Please design the piece that joins a mower's blade to its motor. Heights are from the blade's upper face, up.

The motor shaft points down. It is 10 mm thick, has a shoulder at 19 mm, ends at 2.5 mm and has an M5 thread in its end. A flat, 4 mm from the axis, runs from 9 to 18 mm. The blade is a star 290 mm across and 1.5 mm thick, with a centre hole of 18.2 mm and four 5.5 mm holes on a 36 mm circle; its M5 x 8 screws come from below. Above, the motor's screw heads hang down to 22 mm.

It turns at 3,500 rpm with up to 0.34 N m, and is braked with up to 1.5 N m, in wet clippings, and the blade strikes twigs. The owner takes the blade off to sharpen it. Water should not creep up to the motor's bearing. We build 2,000 a year.

Runout matters most at 3,500 rpm, so bore, blade seat and pilot are all turned on one axis, in 6061 aluminium.

An 18 mm pilot, as deep as the blade is thick, centres the blade; the four screws only clamp it. The flange is 7 mm thick, so the M5 x 8 screws have 6.5 mm of thread after passing the blade. At 50 mm across it backs the blade beyond its screws and slings water outward before it can reach the shaft.

The boss, 24 mm across, ends at 19 mm against the shaft's shoulder. An M5 screw from below pulls the hub up to it. The bore's floor is at 2 mm and the shaft ends at 2.5, so the hub seats on the shoulder and not on the shaft's end. A set screw at 13 mm bears on the flat and carries the torque if the end screw loosens.

CAD program (CadQuery, mm):

```python
"""Blade hub. From the blade's seat: a pilot below, the flange that also slings water off, and the boss on the motor's shaft."""

import cadquery as cq

BLADE_T = 1.5
BLADE_PILOT = 18
BLADE_SCREW_R = 18
HUB_D = 50
HUB_FLANGE = 7
HUB_BOSS = 24
HUB_H = 19
HUB_FLOOR = 2
HUB_HOLE = 5.5
SPINDLE_D = 10
SET_SCREW_Z = 13


def turned(*profile):
    """A round piece, from the (radius, z) corners of its section."""
    return cq.Workplane("XZ").polyline(profile).close().revolve(360, (0, 0), (0, 1))


pilot, rim, boss = BLADE_PILOT / 2, HUB_D / 2, HUB_BOSS / 2
hub = turned((HUB_HOLE / 2, -BLADE_T), (pilot - 0.4, -BLADE_T), (pilot, 0.4 - BLADE_T), (pilot, 0), (rim, 0), (rim, HUB_FLANGE), (boss, HUB_FLANGE),
             (boss, HUB_H - 0.5), (boss - 0.5, HUB_H), (SPINDLE_D / 2 + 0.4, HUB_H), (SPINDLE_D / 2, HUB_H - 0.4),
             (SPINDLE_D / 2, HUB_FLOOR), (HUB_HOLE / 2, HUB_FLOOR))
screws = cq.Workplane("XY").polarArray(BLADE_SCREW_R, 0, 360, 4).circle(5 / 2).extrude(HUB_FLANGE)  # M5
set_screw = cq.Workplane("YZ", origin=(0, 0, SET_SCREW_Z)).circle(5 / 2).extrude(rim)  # M5

result = hub.cut(screws).cut(set_screw)
```
